A winch hangs behind a slope mower in a frame with two equal sides, and this piece closes the rear corner of each side. In the side's plane, a level 50 × 50 × 3 box tube comes from the front and its axis ends at the datum. A second such tube starts 35 mm behind and 65 mm above it, and climbs forward at 43.7 degrees. A plate that carries the rope's fairlead meets the corner on its inner face. The winch pulls 20 kN, half on each side. It lives outdoors, and 300 pieces a year are needed.

A sharp corner between the two tubes would need one very acute mitre. A short third tube splits the turn into two easier ones, and gives the fairlead's plate a flat side to be welded to.

I use the same 50 × 50 × 3 section in S235, so that all four walls meet at each joint. The axis is 74 mm long. The saw cuts one end at 30.9 degrees and the other at 37.3, each half of its turn, so the cut faces match. The short side is then 40 mm and the long side 108.

Even with 10 kN straight across one end and the other held, bending is 10 kN × 74 mm over 7.8 cm³, or 95 MPa. Butt welds close both mitres, and the frame is coated as a whole.

The model, in CadQuery:

```python
"""Winch knuckle. The origin is the datum, and z runs along the tube's axis: in the frame it leans 28 degrees rearward from upright. The short side, at +x, faces forward and up."""

import math
import cadquery as cq

TUBE, TUBE_WALL = 50, 3
POST_X = -395
WINCH_FRAME = [(POST_X - TUBE / 2, 445), (-840, 445), (-875, 510), (POST_X - TUBE / 2, 945)]


def heading(a, b):
    return math.degrees(math.atan2(b[1] - a[1], b[0] - a[0]))


def box_tube(w, h, wall, length, start=0, end=0):
    """Box section along z, w wide in x. Its ends are mitred about y by start and end degrees."""
    rise = [w * math.tan(math.radians(angle)) for angle in (start, end)]
    base = cq.Workplane("XY", origin=(0, 0, -2 * w))
    tube = base.rect(w, h).extrude(length + 4 * w).edges("|Z").fillet(2 * wall)
    bore = base.rect(w - 2 * wall, h - 2 * wall).extrude(length + 4 * w).edges("|Z").fillet(wall)
    mitred = (
        cq.Workplane("XZ")
        .polyline([(-w, -rise[0]), (w, rise[0]), (w, length + rise[1]), (-w, length - rise[1])])
        .close()
        .extrude(h, both=True)
    )
    return tube.cut(bore).intersect(mitred)


k = 1

runs = [heading(a, b) for a, b in zip(WINCH_FRAME, WINCH_FRAME[1:])]
cuts = [runs[0], (runs[0] + runs[1]) / 2, (runs[1] + runs[2]) / 2, 0]

result = box_tube(TUBE, TUBE, TUBE_WALL, math.dist(*WINCH_FRAME[k:k + 2]), cuts[k] - runs[k], cuts[k + 1] - runs[k])
```
